A leather cuff above the knee holds up a prosthetic leg, and it buttons on at each side of the plastic socket. We need that button: two a leg, 120 a year.

Datum: its round seat on the socket, 10 mm in diameter and sunk 0.3 mm. An M4 countersunk screw comes through the wall from inside and reaches 4.8 mm past the seat. The leather is 3 mm thick. Its slit passes heads of up to 10 mm and closes on a neck of 6 to 7 mm. The cuff pulls up to 150 N along the wall, so sideways on the button. Trousers slide over it, so it may stand out 12 mm at most and must not snag. Skin, sweat and daily buttoning are part of its life.

Sweat and rubbing leather rule out plated steel, whose coating would wear through. The stud is turned from stainless 303, which cuts cleanly on bar stock.

It is 9.5 mm in diameter, to sit in the 10 mm seat, and 10 mm long. A 2.5 mm foot keeps the leather off the socket. The neck above it is 4 mm long and 6.5 mm thick at its middle, cut as a cove and blended into foot and head by 0.8 mm, so no edge saws at the slit. The head's rim is rounded to 2.2 mm for trousers.

The M4 thread is blind, tapped 6.2 mm from the foot, so the outside stays closed. The screw engages 4.8 mm, 1.2 times its diameter. With 150 N at the middle of the neck, 4.5 mm above the seat, the stud tips over its 4.75 mm foot radius and pulls the screw with about 140 N.

The model, in CadQuery:

```python
"""Strap stud."""

import math
import cadquery as cq

stud_d, stud_l, stud_neck_d, stud_foot_h, stud_head_h, stud_round = 9.5, 10, 6.5, 2.5, 3.5, 2.2
stud_cove, stud_blend = (stud_d - stud_neck_d) / 2, 0.8  # the neck is a cove, blended into head and foot
stud_screw_d = 4
stud_screw_pitch = 0.7
stud_tap_l = 6.2
stud_drill_l = 7.5


def blind_thread(d, pitch, tap_l, drill_l):
    """The room of a tapped hole that rises from z = 0 and ends in its drill's point."""
    core = (d - pitch) / 2
    return (
        cq.Workplane("XZ")
        .polyline([
            (0, 0),
            (d / 2, 0),
            (d / 2, tap_l),
            (core, tap_l),
            (core, drill_l),
            (0, drill_l + core / math.tan(math.radians(59))),
        ])
        .close()
        .revolve(360, (0, 0, 0), (0, 1, 0))
    )


stud_r = stud_d / 2
cove_low = stud_foot_h + stud_cove  # heights of the cove's two arc centres
cove_high = stud_l - stud_head_h - stud_cove

# each blend touches the rim at blend_h from the cove's centre, and the cove at (join_x, join_h)
blend_h = math.sqrt((stud_cove + stud_blend) ** 2 - stud_blend**2)
join = stud_cove / (stud_cove + stud_blend)
join_x, join_h = stud_r - stud_blend * join, blend_h * join

stud = (
    cq.Workplane("XZ")
    .lineTo(stud_r, 0)
    .lineTo(stud_r, cove_low - blend_h)
    .tangentArcPoint((join_x, cove_low - join_h), relative=False)
    .tangentArcPoint((stud_neck_d / 2, cove_low), relative=False)
    .lineTo(stud_neck_d / 2, cove_high)
    .tangentArcPoint((join_x, cove_high + join_h), relative=False)
    .tangentArcPoint((stud_r, cove_high + blend_h), relative=False)
    .lineTo(stud_r, stud_l - stud_round)
    .tangentArcPoint((stud_r - stud_round, stud_l), relative=False)
    .lineTo(0, stud_l)
    .close()
    .revolve(360, (0, 0, 0), (0, 1, 0))
    .cut(blind_thread(stud_screw_d, stud_screw_pitch, stud_tap_l, stud_drill_l))
)

result = stud
```
